This is one long side of a roller table, 2,490 mm long, on which cartons gather. Positions are along / up from its lower front corner, in mm.

- 33 rollers, 75 apart from 40 on, 116 up, on sprung 12 mm pins. Their tops are 140 up.
- M8 cross ties at 152 and 2,402, 45 up.
- Supports below at 600 and 2,200, each with two M8 screws 44 apart.
- M8 guide posts on top, 138 up, at 350, 985, 1,615 and 2,275; a hood at 1,080 and 1,400.
- These supports, posts and hood fix 23 outside the roller ends.
- An air cylinder outside at 1,240, 45 up: three 20 mm rods 75 apart, four M8 screws on 80 x 36. It pushes inward with up to 1.15 kN. Its hoses pass at 1,075, in a rubber grommet for a 25 mm hole.
- A stop's bearer inside: M6 at 1,932.5, 18 and 40 up.
- Load 1.4 kN, spread.

150 a year.

Rollers, ties and cylinder want a flat upright wall; posts and supports want level faces outside it. A channel with its flanges turned outward gives all three. It is cut by laser with every hole and folded from 3 mm S235, so no drilling jig is needed.

The web is 138 mm high, which leaves the top 2 mm under the rollers, so a carton can't catch on it. The flanges are 40 mm wide, with the fixing holes 23 mm from the web's roller side.

Between the supports the load bends it with about 0.12 kN m, as the overhanging ends relieve the middle. On 24 cm³ that is 5 MPa, and it sags under 0.2 mm.

The cylinder asks more of it. If a carton jams, its 1.15 kN bows the channel outward. Reckoned on the two supports alone, without the help of ties and bearer, that is 0.44 kN m. On the 2.6 cm³ that the channel has sideways it makes 170 MPa, and S235 yields at 235.

Pin holes are 12.3 mm, so rollers snap in and lift out. The cylinder's rods pass through 24 mm holes with 2 mm all round, and the hoses through one of 25 mm. Eight further 9 mm holes are spare.

The model, in build123d:

```python
"""Table near channel."""

import math
from collections import namedtuple
from build123d import *

DRAFT, STOCK, LEAD_IN = 1.5, 4, 0.8
SLOT_PLAY, SLOT_TRAVEL = 0.03, 1  # a dowel that only clocks a piece stands in a slot that points at the first dowel or the pilot: its room across and along
PITCH = {3: 0.5, 4: 0.7, 5: 0.8, 6: 1, 8: 1.25, 10: 1.5, 12: 1.75, 16: 2, 20: 2.5}
CLEAR = {3: 3.4, 4: 4.5, 5: 5.5, 6: 6.6, 8: 9, 10: 11, 12: 13.5, 16: 17.5, 20: 22}
ROLLER_TOP = 1300
ROLLER_D = 48
AXLE_D = 12
CHANNEL_Z, CHANNEL_H, CHANNEL_W, CHANNEL_T = 1160, 138, 40, 3
NEAR_WEB_Y, FLANGE_HOLE = -4200, 23
ROW_S = 785
PUSHER_S = 1240
BLADE_T = 6
ROW_STOP_ROLLER, LAYER_STOP_ROLLER = 1, 24
WAYS = {"+X": (1, 0, 0), "-X": (-1, 0, 0), "+Y": (0, 1, 0), "-Y": (0, -1, 0), "+Z": (0, 0, 1), "-Z": (0, 0, -1)}
SIDES = (-1, 1)


def facing(way, x=0, y=0, z=0):
    """A place whose z axis points along way."""
    return Location(Plane((x, y, z), x_dir=(0, 1, 0) if "X" in way else (1, 0, 0), z_dir=WAYS[way]))


def grid(place, width, height):
    return [place * Pos(u * width / 2, v * height / 2) for u in SIDES for v in SIDES]


def flipped(places, height=0):
    return [p * Pos(0, 0, height) * Rot(180, 0, 0) for p in places]


def on(link, places):
    return [link * p for p in places]


def outline(*corners):
    """A polygon of corners (u, v), or (u, v, radius) where it is rounded."""
    if sum(a[0] * b[1] - a[1] * b[0] for a, b in zip(corners, corners[1:] + corners[:1])) < 0:
        corners = corners[::-1]
    turns = []
    for before, corner, after in zip(corners[-1:] + corners, corners, corners[1:] + corners[:1]):
        at = Vector(corner[:2])
        if len(corner) == 2:
            turns.append([at])
            continue
        a, b, radius = (Vector(before[:2]) - at).normalized(), (Vector(after[:2]) - at).normalized(), corner[2]
        half = math.acos(a.dot(b)) / 2
        leg, crown = radius / math.tan(half), radius / math.sin(half) - radius
        turns.append([at + a * leg, at + (a + b).normalized() * crown, at + b * leg])
    with BuildSketch() as sketch:
        with BuildLine():
            for turn, following in zip(turns, turns[1:] + turns[:1]):
                if len(turn) == 3:
                    ThreePointArc(*turn)
                Line(turn[-1], following[0])
        make_face()
    return sketch.sketch


def oblong(u0, u1, v0, v1, radius):
    return outline((u0, v0, radius), (u1, v0, radius), (u1, v1, radius), (u0, v1, radius))


def turned(*corners, at=Location()):
    """A solid of revolution about the z axis of at, from corners (radius, z)."""
    with BuildPart() as p:
        revolve(Plane.XZ * outline(*corners), Axis.Z)
    return at * p.part


def upright(sketch, z0, z1, edge=0, draft=DRAFT):
    """A sketch in x and y, drawn up from z0 to z1 with draft, its top edge rounded."""
    with BuildPart() as p:
        extrude(Plane.XY.offset(z0) * sketch, z1 - z0, taper=draft)
        if edge:
            fillet(p.edges().group_by(Axis.Z)[-1], edge)
    return p.part


def ring(bore, outside, width, z=0):
    return turned((bore / 2, z), (outside / 2, z), (outside / 2, z + width), (bore / 2, z + width))


Faced = namedtuple("Faced", "name at d inner stock", defaults=(0, STOCK + 2))  # a round face; inside inner there is no metal
Flat = namedtuple("Flat", "name at width height radius stock")  # an oblong face
Seat = namedtuple("Seat", "name at d depth inner lead", defaults=(0, LEAD_IN))  # a bore with a flat floor and a lead-in
Spigot = namedtuple("Spigot", "name at d height outer")  # stands on its shoulder, which is cleared out to outer
Back = namedtuple("Back", "name at d inner stock inside")  # a face turned away from the tool, reached through the bore or round the rim
Tapped = namedtuple("Tapped", "name at size depth through pitch", defaults=(False, None))
Drilled = namedtuple("Drilled", "name at d depth countersink", defaults=(0,))
Reamed = namedtuple("Reamed", "name at d depth")
DowelSlot = namedtuple("DowelSlot", "name at d depth")  # for a dowel of diameter d; it lies along the x axis of its place
Gauge = namedtuple("Gauge", "name at d depth")  # reamed in a jig, down to a twist drill's point
Spotface = namedtuple("Spotface", "name at d height")
MOUTH, REAM_STOCK = 1.5, 0.25  # holes start this far above their face; a reamer's share of the diameter
POINT, TWIST_POINT = math.tan(math.radians(20)), math.tan(math.radians(31))  # drill points of 140 and 118 degrees, by radius


def thread_pitch(cut):
    return cut.pitch or PITCH[cut.size]


def drill_of(cut):
    """Diameter and full depth of the drill that opens a hole."""
    if isinstance(cut, Tapped):
        return cut.size - thread_pitch(cut), cut.depth + 2 * thread_pitch(cut)
    return (cut.d - REAM_STOCK, cut.depth + 1) if isinstance(cut, (Reamed, Gauge)) else (cut.d, cut.depth)


def swarf(cut):
    """The metal that one feature takes away."""
    if isinstance(cut, Flat):
        return upright(oblong(-cut.width / 2, cut.width / 2, -cut.height / 2, cut.height / 2, cut.radius), 0, cut.stock, draft=0)
    if isinstance(cut, DowelSlot):
        with BuildPart() as p:
            with BuildSketch():
                SlotCenterToCenter(SLOT_TRAVEL, cut.d + SLOT_PLAY)
            extrude(amount=-cut.depth)
        return p.part
    r = (cut.size if isinstance(cut, Tapped) else cut.d) / 2
    if isinstance(cut, Faced):
        return ring(0, cut.d, cut.stock)
    if isinstance(cut, Spotface):
        return ring(0, cut.d, cut.height)
    if isinstance(cut, Back):
        return ring(cut.inner, cut.d, -cut.stock)
    if isinstance(cut, Seat):
        mouth = ((r, -cut.lead), (r + cut.lead, 0)) if cut.lead else ((r, 0),)
        return turned((0, -cut.depth), (r, -cut.depth), *mouth, (0, 0))
    if isinstance(cut, Spigot):
        return turned((r, 0), (cut.outer / 2, 0), (cut.outer / 2, cut.height), (r - LEAD_IN, cut.height), (r, cut.height - LEAD_IN))
    if isinstance(cut, Gauge):
        return turned((0, -cut.depth - r * TWIST_POINT), (r, -cut.depth), (r, MOUTH), (0, MOUTH))
    d, depth = drill_of(cut)
    step = () if isinstance(cut, Drilled) else ((d / 2, -cut.depth), (r, -cut.depth))
    if isinstance(cut, Drilled) and cut.countersink:
        r = cut.countersink / 2
        step = (d / 2, d / 2 - r), (r, 0)
    return turned((0, -depth - d / 2 * POINT), (d / 2, -depth), *step, (r, MOUTH), (0, MOUTH))


def machine(cuts):
    """Cuts a table of features into the part that is being built."""
    for cut in cuts:
        tool = swarf(cut)
        add([place * tool for place in cut.at], mode=Mode.SUBTRACT)


def plate(sketch, thickness, cuts=()):
    with BuildPart() as p:
        extrude(sketch, thickness, dir=(0, 0, 1))
        machine(cuts)
    return p.part


Folded = namedtuple("Folded", "path thickness length holes", defaults=((),))


def hole_outline(size):
    """A round hole, or a slot (width, length) across the strip."""
    with BuildSketch() as sketch:
        if isinstance(size, tuple):
            SlotOverall(size[1], size[0], rotation=90)
        else:
            Circle(size / 2)
    return sketch.sketch


Track = namedtuple("Track", "name at length width first pitch rollers ties feet posts cells")
TRANSFER = Track("Transfer", Pos(-690, NEAR_WEB_Y, CHANNEL_Z), 1980, 870, 120, 70, 27, (137, 1555),
    ((40, 1272), (40, 1272)), ((140, 815, 1470, 1855), ()), ((290, 1020, 1390), ()))
INFEED = Track("Infeed", Pos(2490, NEAR_WEB_Y, CHANNEL_Z), 1960, 800, 35, 70, 28, (305, 1680),
    ((96, 1864), (96, 1864)), ((626, 1330), (626, 1330)), ((400, 1210), ()))
TABLE = Track("Table", Pos(720, -3285, CHANNEL_Z) * Rot(0, 0, 90), 2490, 1240, 40, 75, 33, (152, 2402),
    ((600, 2200), (600, 2200)), ((350, 985, 1615, 2275), (45, 295, 622)), ((), (1050, 1280)))
ROLLER_Z, TIE_Z, FOOT_BOLTS = ROLLER_TOP - ROLLER_D / 2 - CHANNEL_Z, 45, 44
CYLINDER_AT = facing("+Y", PUSHER_S, -CHANNEL_T, 45)  # the pusher's cylinder
CYLINDER_RODS = [Pos(u, 0) for u in (-75, 0, 75)]
CYLINDER_SCREWS = grid(Location(), 80, 36)
FIELD_PLUG = (30, -FLANGE_HOLE)
HOOD_SCREWS = [PUSHER_S + s * 160 for s in SIDES]
HOSE_WAY = facing("-Y", PUSHER_S - 165, -CHANNEL_T, 45)
RODLESS_ENDS = [facing(way, s * 18, y, 32) for way, y in (("-Y", 0), ("+Y", TRANSFER.width)) for s in SIDES]
AIR_VALVES = [facing("-Y", s, TRANSFER.width, 45)
    for s in (950, 1130)]
AIR_VALVE_SCREWS = [Pos(s * 11, -13) for s in SIDES]
SERVICE_UNIT_AT = facing("-Y", 380, TRANSFER.width, 40)
MANIFOLD_AT = facing("-Y", 640, TRANSFER.width, 40)
AIR_SUPPLY_SCREWS = [Pos(s * 58, 9) for s in SIDES]
AIR_UNITS = [*[("Air valve", at, AIR_VALVE_SCREWS) for at in AIR_VALVES],
    ("Air service unit", SERVICE_UNIT_AT, AIR_SUPPLY_SCREWS), ("Air manifold", MANIFOLD_AT, AIR_SUPPLY_SCREWS)]
AIR_HOLES = [at * screw for _, at, screws in AIR_UNITS for screw in screws]
SPARE_HOLES = {"Transfer": ((77, 52), (1495, 55), (1507, 20)), "Turner": (), "Infeed": ((43, 20), (43, 72), (245, 52)),
    "Table": ((1745, 32), (1788, 35), (1820, 40), (2280, 25), (2343, 55), (2385, 62), (2438, 20), (2457, 35))}  # in the near webs
INFEED_SLOTS = (36, 169, 359, 507)


def roller_spots(track):
    return [track.first + k * track.pitch for k in range(track.rollers)]


Gate = namedtuple("Gate", "name at width middle")


def behind_roller(track, k):
    """The middle of the gap between roller k and the next, on the near web."""
    return track.at * Pos(roller_spots(track)[k] + track.pitch / 2, 0, ROLLER_TOP - CHANNEL_Z)


ROW_STOP = Gate("Row stop", behind_roller(TRANSFER, ROW_STOP_ROLLER) * Pos(BLADE_T / 2, TRANSFER.width) * Rot(0, 0, 180), TRANSFER.width, 415)
LAYER_STOP = Gate("Layer stop", behind_roller(TABLE, LAYER_STOP_ROLLER) * Pos(-BLADE_T / 2, 0), TABLE.width, 640)
GATES = {"Transfer": ROW_STOP, "Table": LAYER_STOP}
LIFTER = (48, 112, 100)
LIFTER_AT = Pos(28, 0, -122)
BEARER_X = LIFTER_AT.position.X + LIFTER[0] / 2
BEARER_Z = -130
BEARER_T = 12
BEARER_AT = facing("+Y", BEARER_X + BEARER_T / 2, 0, BEARER_Z)


def bearer_ends(gate, far):
    return [facing("+Y" if far else "-Y", BEARER_AT.position.X, gate.width * far, BEARER_Z + z) for z in (8, 30)]


def channel(track, far):
    along = lambda s: track.length - s if far else s
    holes = [(facing("+Y", along(s), 0, ROLLER_Z), AXLE_D + 0.3) for s in roller_spots(track)]
    holes += [(facing("+Y", along(s), 0, TIE_Z), CLEAR[8]) for s in track.ties]
    holes += [(facing("-Z", along(s) + k * FOOT_BOLTS / 2, -FLANGE_HOLE), CLEAR[8]) for s in track.feet[far] for k in SIDES]
    holes += [(facing("+Z", along(s), -FLANGE_HOLE, CHANNEL_H), CLEAR[8]) for s in track.posts[far] + track.cells[far] if s > 0]
    if track.name in GATES:
        gate = GATES[track.name]
        holes += [(facing("+Y", along(q.position.X), 0, q.position.Z), CLEAR[6]) for q in on(track.at.inverse() * gate.at, bearer_ends(gate, 0))]
    if not far:
        holes += [(facing("+Y", s, 0, z), CLEAR[8]) for s, z in SPARE_HOLES[track.name]]
        holes += [(facing("-Z", s, -FLANGE_HOLE), (10, 18)) for s in INFEED_SLOTS if track is INFEED]
    if track is TRANSFER:
        drilled = [(Pos(ROW_S, 0) * q, 6) for q in RODLESS_ENDS[:2]] + [(q, 4) for q in AIR_HOLES * far]
        holes += [(facing("+Y", along(q.position.X), 0, q.position.Z), CLEAR[size]) for q, size in drilled]
    if far:
        holes += [(facing("-Z", *FIELD_PLUG), CLEAR[8])]
    elif track is TABLE:
        holes += [(CYLINDER_AT * Pos(0, 0, CHANNEL_T) * q, d) for places, d in ((CYLINDER_RODS, 24), (CYLINDER_SCREWS, CLEAR[8])) for q in places]
        holes += [(facing("+Z", s, -FLANGE_HOLE, CHANNEL_H), CLEAR[8]) for s in HOOD_SCREWS] + [(*flipped([HOSE_WAY], -CHANNEL_T), 25)]
    return Folded(((-CHANNEL_W, 0), (0, 0), (0, CHANNEL_H), (-CHANNEL_W, CHANNEL_H)), CHANNEL_T, track.length, holes)


f = channel(TABLE, 0)

points = [Vector(q) for q in f.path]
ways = [(b - a).normalized() for a, b in zip(points, points[1:])]
inward = [Vector(-w.Y, w.X) * math.copysign(1, ways[0].cross(ways[1]).Z) for w in ways]
inner = [q + (a + b) * (f.thickness / (1 + a.dot(b))) for q, a, b in zip(points, inward[:1] + inward, inward + inward[-1:])]
bent = lambda line, radius: [(q.X, q.Y, radius)[:3 if 0 < k < len(line) - 1 else 2] for k, q in enumerate(line)]
with BuildPart() as p:
    extrude(Plane.YZ * outline(*bent(points, 2 * f.thickness), *bent(inner, f.thickness)[::-1]), f.length, dir=(1, 0, 0))
    if f.holes:
        add([place * Pos(0, 0, -f.thickness) * plate(hole_outline(size), f.thickness) for place, size in f.holes], mode=Mode.SUBTRACT)

result = p.part
```
